- Where it works: on the rear end of a machine slide that runs on a flat, oiled iron way. It keeps abrasive dust from being drawn under the slide.
- Slide: 40 mm wide; its end face is square to the way.
- Threads in that face: two M4, 12 mm to each side of the middle and 9 mm above the way.
- A 2 mm steel plate backs the part. Its lower edge stays 1.5 mm above the way.
- Room: a ledge overhangs 16 mm above the way.
- Motion: 160 mm of travel, slow, by hand, in both directions.
- It must touch the way over the slide's full width, without scraping off all the oil.
- Yearly need: 60.

Felt suits a wiper that must hold back grit and still leave a film: it soaks up way oil and gives it back. A rubber lip would wipe the iron drier.

The strip is 40 mm wide, like the slide, and 3 mm thick. It ends 15 mm above the way, 1 mm under the ledge. Its lower edge is cut 0.3 mm below the way's level, so it is pressed on when fitted and can wear a little before it loses touch. Only 1.8 mm stands out below the backing plate, so the felt can't fold under as the slide reverses.

Two 4.5 mm holes pass the M4 screws. The shape is flat, so it is laser cut from sheet with no tool.

The model, in FreeCAD:

```python
"""Flat wiper."""

import FreeCAD as App
import Part
from FreeCAD import Vector

BACK = Vector(0, 1, 0)
SIDES = (-1, 1)
CLEARANCE = {3: 3.4, 4: 4.5, 5: 5.5, 6: 6.6, 8: 9, 10: 11, 12: 13.5}

COVER = 2
CROSS_WAY_SIDE = 20
WIPER_FELT = 3
WIPER_TOP = 15
WIPER_PRESS = 0.3
WIPER_SCREWS = [Vector(s * 12, WIPER_FELT + COVER, 9) for s in SIDES]


def holes(shape, places, d, depth):
    """Holes that start at screws' seats."""
    return shape.cut([Part.makeCylinder(d / 2, depth, p, -BACK) for p in places])


strip = Part.makeBox(
    2 * CROSS_WAY_SIDE,
    WIPER_FELT,
    WIPER_TOP + WIPER_PRESS,
    Vector(-CROSS_WAY_SIDE, 0, -WIPER_PRESS),
)
strip = holes(strip, WIPER_SCREWS, CLEARANCE[4], WIPER_FELT + COVER)

result = strip
Part.show(result)
```
